- Carries one end of a steel rail, on which a robot's payload rests, down to an axle channel. Welded at both ends.
- Datum: the corner where the tray's floor, its side wall and the channel's outer face meet (mm).
- Channel face: 22 high, square to the wall.
- Wall: 1.2 steel, about 53 high above the floor, with an inner bend radius of 1.2 at its foot.
- Rail: underside of its flange 158.8 above the floor; its web's near face 22.3 from the wall; inner bend radius 1.5.
- Two corners are mirror images of the other two.
- Load: 334 N down when the robot stands on two diagonal wheels, and 34 N fore and aft in braking.
- Inside a closed body, some damp.
- 400 a year.

Compression is small: 334 N on about 54 mm² is 6 MPa. Stiffness and weld access decide the shape. A folded angle of 1.5 mm S355 lies flat against both the channel and the wall, so each leg gets its own welds, and it resists bending both ways.

The wide leg is 22.3 mm and ends at the rail's web. The other runs 16 mm along the wall. The length of 158.8 mm sets the rail's height directly, so no jig spacer is needed there.

At the foot, 2.5 mm is cut away beside the wall to clear the tray's bend. At the top, a 2 mm chamfer clears the rail's bend. Both cuts are made at both ends. Turned end for end, the same piece then fits the mirrored corners, and one laser program covers all four.

The model, in build123d:

```python
"""Upright. Stands in the corner of wall and channel. Its ends are alike, so it serves both sides; its length sets the rail's height.

Drawn lying along X, with the origin at mid-length, 79.4 above the floor; Y = 0 is the wall's face and Z = 0 the channel's.
"""

from build123d import *

BELLY_Z = 110
TOP_Z = 282
WALL = 2.5
LID_T = 3
LEDGE_Z = TOP_Z - LID_T
LEDGE_T = 4
SHEET = 1.5
TRAY_T = 1.2
TRAY_Z = BELLY_Z + WALL
DECK_Z = TRAY_Z + TRAY_T
TRAY_Y = 139
INSIDE_Y = TRAY_Y - TRAY_T
RELIEF_L = 2.5
RAIL_Y = 114
RAIL_SHIM_T = 1
RAIL_Z = LEDGE_Z - LEDGE_T - RAIL_SHIM_T
UPRIGHT_L = RAIL_Z - SHEET - DECK_Z
UPRIGHT_W = INSIDE_Y - RAIL_Y - SHEET
UPRIGHT_LEG = 16
UP = (Align.CENTER, Align.CENTER, Align.MIN)


def corner_section(width, height, thickness):
    return [(-width, thickness / 2), (-thickness / 2, thickness / 2), (-thickness / 2, height)]


UPRIGHT_SECTION = corner_section(UPRIGHT_W, UPRIGHT_LEG, SHEET)


def bent(section, thickness):
    with BuildSketch(Plane.YZ) as profile:
        with BuildLine():
            FilletPolyline(*section, radius=1.5 * thickness)
        trace(line_width=thickness)
    return profile.sketch


with BuildPart() as upright:
    extrude(bent(UPRIGHT_SECTION, SHEET), amount=UPRIGHT_L / 2, both=True)
    chamfer(upright.edges().filter_by(Axis.Z).group_by(Axis.Y)[0], 2)  # clears the rail's bend
    with GridLocations(UPRIGHT_L, 0, 2, 1):
        Box(2 * RELIEF_L, 8, UPRIGHT_LEG, align=UP, mode=Mode.SUBTRACT)  # clears the tray's bend

result = upright.part
```
